- A pull for the door of a bench cabinet, used with one hand many times a day.
- It mounts on the front of an upright aluminium tube, 20 mm wide with 1.5 mm walls. The tube has two 4.5 mm holes on its centreline, 96 mm apart.
- Behind each hole, the tube's rear wall has a 7.5 mm access hole.
- The door is held by magnets; allow for a pull of 25 N, straight out.
- It may stand out by up to 75 mm from the door.
- The cabinet moves between cold stores and vans, at -20 to +70 °C, so water condenses on it.
- We need 3,000 a year.

At 3,000 a year a bent rod needs no mould, and its own ends can take the screws. I use 10 mm rod of soft C10C steel, which bends to an 11 mm centreline radius and can be tapped. A black coating keeps condensation from rusting it.

Strength does not set the diameter: 25 N x 96 mm / 4 = 600 N·mm, or 6 MPa in the rod. Ten millimetres is comfortable to hold, covers the 4.5 mm holes and leaves metal round an M4 thread.

The rod's centreline stands 23 mm off the door. That leaves 18 mm behind the grip for fingers and 86 mm between the legs, while the whole handle stands out only 28 mm.

Each end is straight for 12 mm. The tapping drill goes 10.5 mm deep, so it stays clear of the bend. The thread is 8 mm deep; an M4 x 8 screw uses 6.5 mm of it after passing the tube's wall, so it clamps before it bottoms.

The model, in FreeCAD:

```python
"""Handle. A bow bent from rod, tapped M4 at the stock 96 mm centres."""

import math

import FreeCAD as App
import Part
from FreeCAD import Vector

HANDLE_PITCH, HANDLE_D, HANDLE_REACH, HANDLE_R = 96, 10, 23, 11
HANDLE_THREAD = 4
HANDLE_TAP = 8
TAP_DRILL = 3.3
TAP_DRILL_DEPTH = 10.5

Y = Vector(0, 1, 0)

x = HANDLE_PITCH / 2
bend_x = x - HANDLE_R
bend_y = HANDLE_REACH - HANDLE_R
mid = HANDLE_R * math.sqrt(0.5)

path = Part.Wire([
    Part.LineSegment(Vector(-x, 0, 0), Vector(-x, bend_y, 0)).toShape(),
    Part.Arc(Vector(-x, bend_y, 0),
             Vector(-bend_x - mid, bend_y + mid, 0),
             Vector(-bend_x, HANDLE_REACH, 0)).toShape(),
    Part.LineSegment(Vector(-bend_x, HANDLE_REACH, 0), Vector(bend_x, HANDLE_REACH, 0)).toShape(),
    Part.Arc(Vector(bend_x, HANDLE_REACH, 0),
             Vector(bend_x + mid, bend_y + mid, 0),
             Vector(x, bend_y, 0)).toShape(),
    Part.LineSegment(Vector(x, bend_y, 0), Vector(x, 0, 0)).toShape(),
])
profile = Part.Wire([Part.makeCircle(HANDLE_D / 2, Vector(-x, 0, 0), Y)])
handle = path.makePipeShell([profile], True, False)

for hole_x in (-x, x):
    foot = Vector(hole_x, 0, 0)
    drill = Part.makeCylinder(TAP_DRILL / 2, TAP_DRILL_DEPTH, foot, Y)
    thread = Part.makeCylinder(HANDLE_THREAD / 2, HANDLE_TAP, foot, Y)
    handle = handle.cut(drill.fuse(thread))

result = handle.removeSplitter()
Part.show(result)
```
